On the level our table robot is driven by one wheel only, on its right side, and this is its tyre. A second driven wheel, set crosswise, touches the table only when the robot tips at the edge, and swings the nose round. Now and then, as the robot turns away from the table's edge, the right-hand wheel slides partly over it, so that only its inner side still has table below. It must keep its grip there and climb back.

Measure from the rim's outer side. The rim is 14 mm across and 8.5 mm wide, with a bead 1.2 mm wide and 0.5 mm high whose middle is at 1.7 mm. The running diameter is 21 mm. The wheel carries about 0.6 N and slips at roughly 7 mN·m. A skid about 6 mm further in from the rim catches the robot once it has dropped 3.2 mm. It goes on by hand, without adhesive. Make 100,000 a year.

A plain cylinder would drop off the edge all at once and then rub its side face on the table. I keep the full 21 mm only over the outer 2.6 mm, whose corner is rounded by 1 mm, and from there the tyre tapers inward at 22 degrees. As the wheel slides out, the table's corner runs along this cone, and the turning rubber can work its way back up.

Over the remaining 5.9 mm the radius falls by 5.9 × tan 22° = 2.4 mm. That is less than the skid's 3.2, so rubber reaches the corner before the skid does.

TPE gives the grip and moulds in one shot. The bore is 13.7 mm, so the tyre is stretched by 2% on the rim, and a groove over the bead stops it from walking off sideways. It is soft enough to be stripped off the core over that groove. At the thin inner edge 1.3 mm of rubber remains.

The part in CadQuery (millimetres):

```python
"""Drive tyre. ."""

from math import radians, tan
import cadquery as cq

TYRE_D = 21
TYRE_W = 3.4
TYRE_ROUND = 1
DRIVE_WHEEL_D, DRIVE_TYRE_W, DRIVE_TREAD, DRIVE_TAPER = 14, 8.5, 2.6, 22  # the drive tyre tapers inward, so that it keeps its grip on the table's edge and climbs back
BEAD_W, BEAD_H = 1.2, 0.5  # keeps the tyre on the rim


def slope(height, draft):
    return abs(height) * tan(radians(draft))


def about(middle, size):
    return middle - size / 2, middle + size / 2


rim_d = DRIVE_WHEEL_D
width = DRIVE_TYRE_W
inner_side = [(TYRE_D / 2, DRIVE_TREAD), (TYRE_D / 2 - slope(DRIVE_TYRE_W - DRIVE_TREAD, DRIVE_TAPER), DRIVE_TYRE_W)]

bore, (a, b) = rim_d / 2 - 0.15, about(TYRE_W / 2, BEAD_W + 0.1)
tyre = (
    cq.Workplane("XZ")
    .polyline([(bore, 0), (TYRE_D / 2, 0), *inner_side, (bore, width), (bore, b + 0.1), (bore + BEAD_H, b - 0.2), (bore + BEAD_H, a + 0.2), (bore, a - 0.1)])
    .close()
    .revolve(360, (0, 0, 0), (0, 1, 0))
)
tyre = tyre.edges(cq.selectors.RadiusNthSelector(-1)).fillet(TYRE_ROUND)
tyre = tyre.faces(">Z").edges(cq.selectors.RadiusNthSelector(-1)).fillet(0.6)

result = tyre
```
